Joins a servo motor to the gear reducer in a robot's shoulder, and closes the reducer's grease room. Datum: the reducer's outer face and its axis.

- Reducer: flange 288 mm across with a 212 mm bore. It has 11 mm holes on a 258 mm circle, sixteen at 11.25° + 22.5° steps and four at 0°, 90°, 180° and 270°. M10 threads in the column lie behind them. An O-ring of 222 mm bore and 3 mm cord sits in its face.
- Motor: flange 176 mm square, 233 mm over its corners; pilot 114.3 by 4 mm; four 13.5 mm holes on a 200 mm circle at 45°.
- A 50 mm input sleeve turns in a 50 × 68 × 8 shaft seal.
- Grease must go in from the motor's side with the motor fitted.
- Motor 24 kg, 72 N·m peak. The reducer's case must be held against 7,800 N·m.
- 600 a year.

Everything here is concentric, so I turn it from a forged C45 ring and drill it in a jig. A 5 mm spigot centres it in the reducer's 212 mm bore, and a 5 mm recess on the other side takes the motor's pilot.

All twenty ring holes go through at 11 mm. Long M10 screws then clamp plate and reducer to the column together. At a radius of 129 mm, 7,800 N·m is 60 kN round the ring, or 3 kN a screw, which friction carries.

The plate is 26 mm thick. The M12 threads for the motor are 15 mm deep and their drill ends at about 22 mm, so they stay blind and can't leak grease. The seal sits in a 68 mm bore against a lip. The M6 grease thread lies 99 mm from the axis, outside the motor's flange, whose edge is at 88 mm.

The part in CadQuery (millimetres):

```python
"""Motor plate."""

import cadquery as cq

PITCH = {3: 0.5, 4: 0.7, 5: 0.8, 6: 1, 8: 1.25, 10: 1.5, 12: 1.75, 16: 2, 20: 2.5}
CLEAR = {3: 3.4, 4: 4.5, 5: 5.5, 6: 6.6, 8: 9, 10: 11, 12: 13.5, 16: 17.5, 20: 22}
DRILL_POINT = 0.18  # height of a 140 degree point, in diameters
LEAD_IN = 0.8
SLIP = 0.04

MAIN_PILOT, MAIN_CIRCLE, MAIN_SCREW = 114.3, 200, 12
PILOT_H = 4
INPUT_SEAL = (50, 68, 8)
REDUCER_FLANGE = (288, 24)
RING_CIRCLE = 258
MOTOR_PLATE_T, MOTOR_PLATE_SPIGOT = 26, (212, 5)
GREASE_SPOT, GREASE_SIZE = (-99, 0), 6


def tapped_hole(d, depth):
    """A blind thread going up from the origin, with the drilled hole and its point above it."""
    core = round(d - PITCH[d] + 0.01, 1)
    drilled = depth + 3 * PITCH[d]
    return (
        cq.Workplane("XZ")
        .polyline([
            (0, 0),
            (d / 2, 0),
            (d / 2, depth),
            (core / 2, depth),
            (core / 2, drilled),
            (0, drilled + core * DRILL_POINT),
        ])
        .close()
        .revolve(360, (0, 0), (0, 1))
        .val()
    )


bottom, top = -MOTOR_PLATE_T, MOTOR_PLATE_SPIGOT[1]
flange_r = REDUCER_FLANGE[0] / 2
spigot_r = (MOTOR_PLATE_SPIGOT[0] - SLIP) / 2
pilot_r, pilot_end = MAIN_PILOT / 2, PILOT_H + 1 - MOTOR_PLATE_T
seal_r, seal_end = INPUT_SEAL[1] / 2, -2
bore_r = (INPUT_SEAL[0] + 6) / 2

# The turned plate, with its edges broken
plate = (
    cq.Workplane("XZ")
    .polyline([
        # outside
        (flange_r - LEAD_IN, bottom),
        (flange_r, bottom + LEAD_IN),
        (flange_r, -LEAD_IN),
        (flange_r - LEAD_IN, 0),
        (spigot_r, 0),
        (spigot_r, top - LEAD_IN),
        (spigot_r - LEAD_IN, top),
        # bore
        (bore_r + LEAD_IN, top),
        (bore_r, top - LEAD_IN),
        (bore_r, seal_end + LEAD_IN),
        (bore_r + LEAD_IN, seal_end),
        (seal_r, seal_end),
        (seal_r, pilot_end + LEAD_IN),
        (seal_r + LEAD_IN, pilot_end),
        (pilot_r, pilot_end),
        (pilot_r, bottom + LEAD_IN),
        (pilot_r + LEAD_IN, bottom),
    ])
    .close()
    .revolve(360, (0, 0), (0, 1))
)

# Clearance holes of the ring
plate = (
    plate.copyWorkplane(cq.Workplane("XY"))
    .polarArray(RING_CIRCLE / 2, 11.25, 360, 16)
    .hole(CLEAR[10])
    .copyWorkplane(cq.Workplane("XY"))
    .polarArray(RING_CIRCLE / 2, 0, 360, 4)
    .hole(CLEAR[10])
)

# Threads for the motor's screws
motor_thread = tapped_hole(MAIN_SCREW, 15)
plate = plate.cut(
    cq.Workplane("XY", origin=(0, 0, bottom))
    .polarArray(MAIN_CIRCLE / 2, 45, 360, 4)
    .eachpoint(lambda loc: motor_thread.moved(loc))
)

# The thread of a grease nipple and the passage under it
plate = plate.cut(
    cq.Workplane(obj=tapped_hole(GREASE_SIZE, 10)).translate((*GREASE_SPOT, bottom))
)
plate = (
    plate.copyWorkplane(cq.Workplane("XY", origin=(0, 0, top)))
    .pushPoints([GREASE_SPOT])
    .hole(GREASE_SIZE - 2)
)

result = plate
```
